The steel catch that locks a centrifuge's lid swings through 7.5 degrees on this part, closed by a spring of only 3.7 N, so it must turn freely without grease. The catch is 2 mm thick with a 5.2 mm hole, and its near face must run 12.1 mm in front of a 2 mm steel bracket, which has a hole for an M3 screw on the axis and extends at least 7 mm round it. Somebody pulling at the locked lid loads the catch with 110 N square to the axis; the lock works indoors at 5 to 40 °C, and 4,000 pivots are needed a year.

The catch stands well clear of its bracket, so the pivot is a spacer and a bearing in one, turned from brass, which cuts easily and runs dry on steel.

The load acts 13.1 mm from the bracket and tries to tip the pivot with 1,440 N mm (110 x 13.1). An 8 mm foot doesn't tip over while the M3 screw through the middle clamps with more than 360 N (1,440 / 4). The bore for it is 3.2 mm.

The journal is 5.0 mm, 0.2 mm smaller than the catch's hole. Pressure on it is 11 MPa (110 / (5 x 2)). It is 2.3 mm long for a 2 mm catch, and the shoulder stands 11.95 mm from the bracket, so the catch has 0.15 mm free on each side. A washer under the screw's head rests on the journal's end and keeps the catch on; tightening the screw can't pinch it.

The model, in OpenSCAD:

```openscad
// Catch pivot.

$fn = 96;

SHEET = 2;
CATCH_HOLE = 5.2;
SOLENOID_AXIS = 13.1;

eps = 0.01;

shoulder = SOLENOID_AXIS - SHEET / 2 - 0.15;
journal = CATCH_HOLE / 2 - 0.1;
top = shoulder + SHEET + 0.3;

pivot_profile = [[4, 0], [4, shoulder], [journal, shoulder], [journal, top]];

// A profile of (radius, height) revolved about z.
module turned(points) {
    rotate_extrude() polygon(points);
}

module pivot() {
    difference() {
        turned(concat([[0, 0]], pivot_profile, [[0, top]]));
        translate([0, 0, -eps]) cylinder(r = 1.6, h = top + 2 * eps);
    }
}

pivot();
```
